Where a drone's arm enters the hub, four power leads must be gripped, so that tugging or folding never pulls on their terminals. This is the lower half of that grip; a separate cap closes it from above.

Datum: the plane of the leads' axes is z = 0; y runs across them.
- Leads: 6.5 mm over soft insulation, at y = ±4 and ±12.
- Cap: grooves to match, two 3.5 mm tapping screws at y = ±20, reaching 7 mm below z = 0.
- Floor: a 3 mm plate with its top at z = -26. Two 3.5 x 13 mm tapping screws come up through it at y = ±13.5.
- Pull along the leads: 50 N.
- Must insulate at up to 58.8 V, from -20 to 60 °C.
- Quantity: 400 a year.

The leads must be squeezed, not just guided. The four grooves are therefore half rounds of a 6 mm bore for 6.5 mm leads, and with the cap screwed home each lead is pinched by 0.5 mm. Chamfers at both mouths keep the edges from cutting the insulation.

Sintered PA12 insulates, takes tapping screws directly and needs no mould for 400 pieces a year. The block is 12 mm thick, 50 mm wide and 26 mm high, which sets the leads at their level over the floor.

Screws come from both ends. The lower pilot holes stop at z = -13 and the upper ones at z = -10, and they are also offset sideways, so they never meet. More than 3 mm of nylon remains between the outer leads and the cap's screws.

CAD program (build123d, mm):

```python
"""Lead clamp."""

from build123d import *

HUB_GAP = 64
HUB_FLOOR = -HUB_GAP / 2
POWER_D = 6.5
TAPPING_PILOT = 2.8
TAPPING_DEPTH = 13
GRIP_Z = -6
GRIP_T = 12
GRIP_W = 50
GRIP_PLUS, GRIP_MINUS, GRIP_BORE, GRIP_FOOT_SCREW, GRIP_CAP_SCREW = 4, 12, POWER_D - 0.5, 13.5, 20  # screwed home, the cap squeezes the leads
X = Vector(1, 0, 0)
Z = Vector(0, 0, 1)


def rod(at, way, d, length):
    """A cylinder that starts at a point and runs along a direction."""
    return Solid.make_cylinder(d / 2, length, Plane(at, z_dir=way))


def drill(at, way, d, depth):
    add(rod(at, way, d, depth), mode=Mode.SUBTRACT)


def lead_in(at, way, d):
    """The chamfer at the mouth of a bore."""
    add(Solid.make_cone(d / 2 + 0.5, d / 2, 0.5, Plane(at, z_dir=way)), mode=Mode.SUBTRACT)


def grip_block(low, high):
    """A half of the clamp for an arm's power leads, about the plane where the two part."""
    with BuildPart() as part:
        with BuildSketch(Plane.XY.offset(low)):
            RectangleRounded(GRIP_T, GRIP_W, 2)
        extrude(amount=high - low)
        for y in (GRIP_PLUS, GRIP_MINUS, -GRIP_PLUS, -GRIP_MINUS):
            drill((-GRIP_T, y, 0), X, GRIP_BORE, 2 * GRIP_T)
            for s in (1, -1):
                lead_in((s * GRIP_T / 2, y, 0), -s * X, GRIP_BORE)
    return part.part


with BuildPart() as part:
    add(grip_block(HUB_FLOOR - GRIP_Z, 0))
    for s in (1, -1):
        drill((0, s * GRIP_FOOT_SCREW, HUB_FLOOR - GRIP_Z), Z, TAPPING_PILOT, TAPPING_DEPTH)
        drill((0, s * GRIP_CAP_SCREW, 0), -Z, TAPPING_PILOT, TAPPING_DEPTH - 3)

result = part.part
```
